Front wall of a stacker's fork carriage. It ties both forks together and holds two sensors that look at the load.

- Datum: the forks' top face (z) and the truck's centreline (y).
- The forks are 180 mm wide, centred at y = ±250, with outside bends of 16.35 mm. They pass under the wall.
- Side plates stand at y = ±333.6, a top plate at z = 279.6, and a parallel rear wall about 93 mm behind, centre to centre.
- Each fork brings 6.87 kN at 600 mm.
- A camera, 90 × 26 mm, sits at y = 0, z = 225, on a front flange with two M3 screws 112 mm apart.
- An M18 × 1 sensor sits at y = -60, z = 40.
- Pallets stop against neighbouring edges 8 mm ahead of this wall.
- 200 a year.

If this wall and the rear one alone held a fork level, this one would carry 6.87 kN × 706 / 93 = 52 kN, as the load's centre is 706 mm ahead of the rear wall. Over 280 mm of height, 9.53 mm plate then sees 20 MPa in shear. S355 is more than that needs, and it matches the forks it is welded to.

The thickness is useful for the sensors: it gives the M18 × 1 thread nine turns.

The lower outline follows each fork round its bends, so the welds have an even gap. Between the forks the wall drops to z = -65, level with their lower edges, and ties them over their full depth.

A 94 × 30 mm window takes the camera with 2 mm all round. Its flange and screw heads stand less than 4 mm proud, so a pallet stops before it touches them.

The plate is laser-cut and tapped, with no bends. Only the two M3 core holes are drilled: at 2.5 mm they are too small for a laser in 9.53 mm plate.

The model, in build123d:

```python
"""Carriage front."""

import math
from build123d import *

T_FORK = 6.35
T_DECK = 9.53
SIDES = (-1, 1)  # near, far
LEG_Y = 250
FORK_W = 180
FORK_H = 65
FORK_BEND = 10
FORK_R = FORK_BEND + T_FORK
BOX_HALF = LEG_Y + FORK_W / 2
BOX_H = 286
CAMERA_Z = 225
HEEL_SENSOR = (-60, 40)
UP = (0, 0, 1)
FORE = (1, 0, 0)
AFT = (-1, 0, 0)
FAR = (0, 1, 0)
NEAR = (0, -1, 0)
CUT = Mode.SUBTRACT


def outline(plane, corners):
    """A closed sketch through corners (u, v) or (u, v, radius)."""
    spots, legs = [Vector(c[0], c[1]) for c in corners], []
    for k, (corner, spot) in enumerate(zip(corners, spots)):
        back, on = (spots[k - 1] - spot).normalized(), (spots[(k + 1) % len(spots)] - spot).normalized()
        radius, half = corner[2] if len(corner) > 2 else 0, math.acos(max(back.dot(on), -1)) / 2
        reach = radius / math.tan(half)
        legs.append((spot + back * reach, spot + (back + on).normalized() * (radius / math.sin(half) - radius) if radius else None, spot + on * reach))
    with BuildSketch(plane) as sketch:
        with BuildLine():
            for (start, middle, end), following in zip(legs, legs[1:] + legs[:1]):
                if middle is not None:
                    ThreePointArc(start, middle, end)
                if (following[0] - end).length > 1e-6:
                    Line(end, following[0])
        make_face()
    return sketch.sketch


def prism(axis, start, end, corners, mode=Mode.ADD):
    """An outline extruded along an axis; its corners are (y, z) for "x", (x, z) for "y" and (x, y) for "z"."""
    plane, way = {"x": (Plane.YZ.offset(start), FORE), "y": (Plane.XZ.offset(-start), FAR), "z": (Plane.XY.offset(start), UP)}[axis]
    extrude(outline(plane, corners), amount=end - start, dir=way, mode=mode)


def at(point, way=UP, across=None):
    """A place whose z axis points along way."""
    return Location(Plane(point, x_dir=across or (FORE if abs(way[0]) < 0.9 else NEAR), z_dir=way))


def rounds(d, points, way, length, mode=Mode.ADD):
    with Locations(*[at(p, way) for p in points]):
        Cylinder(d / 2, length, align=(Align.CENTER, Align.CENTER, Align.MIN), mode=mode)


def holes(d, points, way, depth):
    rounds(d, points, way, depth, CUT)


def rect(us, vs, r=0):
    return [(us[0], vs[0], r), (us[1], vs[0], r), (us[1], vs[1], r), (us[0], vs[1], r)]


def about(width, middle=0):
    return middle - width / 2, middle + width / 2


def box_wall(x0, x1):
    """A wall between the carriage's sides; it follows both forks round their bends."""
    prism("x", x0, x1, rect(about(2 * (BOX_HALF - T_FORK)), (-FORK_H, BOX_H - T_FORK)))
    for s in SIDES:
        prism("x", x0, x1, rect(about(FORK_W, s * LEG_Y), (-2 * FORK_H, 0), FORK_R), CUT)


CAMERA_SIZE, CAMERA_PITCH = (90, 26, 26), 104

with BuildPart() as wall:
    box_wall(-T_DECK, 0)
    prism("x", -T_DECK, 0, rect(about(CAMERA_SIZE[0] + 4), about(CAMERA_SIZE[1] + 4, CAMERA_Z), 2), CUT)
    holes(3, [(0, y, CAMERA_Z) for y in about(CAMERA_PITCH + 8)], AFT, T_DECK)
    holes(18, [(0, *HEEL_SENSOR)], AFT, T_DECK)  # M18 x 1 load sensor

result = wall.part
```
